Flat-jet nozzles have to be screwed to a thin water pipe and changed when they clog.
- Pipe: stainless, 22 mm outside with a 2 mm wall, too thin for a thread. It has a 10 mm hole for each nozzle.
- Nozzle: M10 thread, 10 mm long, and a 16 mm hexagon, whose flat underside is the sealing face. Its jet hole is 3 mm.
- Neighbours along the pipe leave 24 mm of width at each hole.
- Water at 6 bar, 15 L/min per nozzle.
- The part must stand a spanner's pull and knocks from stones.
- 240 a year.

The pipe's wall can't hold a thread, so the thread needs a body of its own, welded on. It is turned from 304 bar, like the pipe, 18 mm across and 24 mm high.

A spigot, 9.8 mm across and 3 mm long, drops into the pipe's hole and keeps the stub in place for welding. The foot above it is flat. On a round pipe it touches only along the crest, and the weld fills the sides; a saddle-shaped foot would need another set-up.

The M10 thread is 13 mm deep for a nozzle of 10 mm, so the nozzle's face seats before the thread runs out. Around it stay 4 mm of wall, and the top, flat over 17 mm, is broad enough for the 16 mm hexagon's face; only its corners stand over. From there a 6 mm bore leads to the pipe, four times the area of the jet, so the pressure is lost in the nozzle and not before it.

The part in CadQuery (millimetres):

```python
"""Nozzle stub."""

import cadquery as cq

PITCH = {3: 0.5, 5: 0.8, 6: 1, 8: 1.25, 10: 1.5, 12: 1.75, 18: 1.5}
NOZZLE_THREAD = 10


def tapped(body, thread, depth):
    """Blind tapped hole, down from the top, drilled two pitches deeper than the thread."""
    return (
        body.faces(">Z").workplane(origin=(0, 0, 0))
        .hole(thread, depth)
        .faces(">Z").workplane(origin=(0, 0, 0))
        .hole(thread - PITCH[thread], depth + 2 * PITCH[thread])
    )


stub = (
    cq.Workplane("XY")
    .circle(18 / 2).extrude(24)
    .faces(">Z").edges().chamfer(0.5)
    .faces("<Z").workplane(origin=(0, 0, 0))
    .circle(9.8 / 2).extrude(3)
    .faces("<Z").edges().chamfer(0.5)
    .faces(">Z").workplane(origin=(0, 0, 0))
    .hole(6)
)
stub = tapped(stub, 10, NOZZLE_THREAD + 3)

result = stub
```
